- Steers a small aircraft in yaw from behind a fixed fin.
- Datum: the foot of the hinge line; x up, y aft.
- The fin's flat rear face is at y = −0.4. The fin's outline asks for a chord of 53.5 at x = 0 and 36 at x = 224.
- The fin's surfaces close by 0.09 per mm on each side, to a trailing edge 1.4 thick.
- A fixed stub of fin lies 0.8 below the foot.
- Three pinned hinge points, shank 2.4 × 10, at x = 25, 112 and 199.
- A horn is clamped through at x = 76, y = 12 by two M2 screws, 7.4 apart.
- Swings 25° to each side. Hinge torque 0.13 N·m at 40 m/s.
- Outdoors, with oily exhaust. 150 a year.

Both chord and thickness taper here: the rudder is 10.5 thick at the foot and 7.5 at the top. I saw it from tapered cedar strip along its trailing edge, then mill the nose, whose bevels narrow toward the top.

At the foot a square nose would be 11 thick. Turned by 25°, its corner would reach 1.95 ahead of the hinge line, well into the fin's face at 0.4. Bevels of 30° down to a 1.2 land keep about 0.5 clear over the whole swing.

Three holes, 2.5 by 10.5 deep, take the hinge shanks, with countersinks for the knuckles. The horn's screw holes are 2.2 and go right through, so its pull is clamped between both faces and doesn't depend on thread in soft wood. Paint seals the grain.

The model, in build123d:

```python
"""Rudder."""

import math
from typing import NamedTuple
from build123d import *

SIDES = (1, -1)
TAIL_HALF, TAIL_SLOPE = 0.7, 0.09
FIN_ROOT, FIN_TIP = -19, 224
FIN_NOSE, FIN_WEDGE, FIN_TAIL = (-206, -88), (-7, -8), (55, 36)
FIN_ROOT_HALF = (3.2, 6, 8.3, 10.1, 11.3, 11.8, 11.5, 10.4, 8.6)
FIN_TIP_HALF = (1.6, 2.9, 4, 4.8, 5.3, 5.6, 5.7, 5.6, 5.3)
HINGE_GAP = 0.4
NOSE_LAND, NOSE_BEVEL = 0.6, 30
RUDDER_HINGES = (25, 112, 199)
HINGE_HOLE = 2.5
HINGE_SINK = 4.4
HINGE_DEPTH = 10.5
HORN_SCREWS = 3.7
RUDDER_HORN = (76, 12)
SCREW_HOLE = 2.2
MAX_Z = (Align.CENTER, Align.CENTER, Align.MAX)
CUT = Mode.SUBTRACT


class Panel(NamedTuple):
    """A straight-tapered surface. Each pair is (root, tip)."""

    span: tuple
    nose: tuple
    wedge: tuple
    tail: tuple
    upper: tuple
    lower: tuple
    tip_round: float
    both_ways: bool

    def at(self, pair, x):
        share = ((max(abs(x), self.span[0]) if self.both_ways else x) - self.span[0]) / (self.span[1] - self.span[0])
        return pair[0] + (pair[1] - pair[0]) * share


FIN = Panel((FIN_ROOT, FIN_TIP), FIN_NOSE, FIN_WEDGE, FIN_TAIL, (FIN_ROOT_HALF, FIN_TIP_HALF), (FIN_ROOT_HALF, FIN_TIP_HALF), 5, False)


def wedge_half(ahead):
    """Half thickness so far ahead of a trailing edge."""
    return TAIL_HALF + TAIL_SLOPE * ahead


def hinge_holes(places, way_in, depth):
    """Countersunk holes for the hinge shanks, on one side of the hinge line."""
    with Locations(*(Plane((x, way_in * HINGE_GAP, 0), z_dir=(0, -way_in, 0)) for x in places)):
        Cylinder(HINGE_HOLE / 2, depth, align=MAX_Z, mode=CUT)
        Cone(HINGE_HOLE / 2, HINGE_SINK / 2, (HINGE_SINK - HINGE_HOLE) / 2, align=MAX_Z, mode=CUT)


def surface_section(chord):
    """A wedge behind the hinge line, its nose bevelled for the throw."""
    bevel = math.tan(math.radians(NOSE_BEVEL))
    shoulder = (HINGE_GAP + bevel * (wedge_half(chord) - NOSE_LAND)) / (1 + bevel * TAIL_SLOPE)
    upper = [(chord, TAIL_HALF), (shoulder, wedge_half(chord - shoulder)), (HINGE_GAP, NOSE_LAND)]
    return upper + [(y, -z) for y, z in reversed(upper)]


def surface_holes(hinges, horn):
    hinge_holes(hinges, 1, HINGE_DEPTH)
    with Locations(*((horn[0] + side * HORN_SCREWS, horn[1], 0) for side in SIDES)):
        Cylinder(SCREW_HOLE / 2, 20, mode=CUT)


with BuildPart() as rudder:
    for x in (0, FIN_TIP):
        with BuildSketch(Plane.YZ.offset(x)):
            Polygon(*surface_section(FIN.at(FIN.tail, x)), align=None)
    loft(ruled=True)
    surface_holes(RUDDER_HINGES, RUDDER_HORN)

result = rudder.part
```
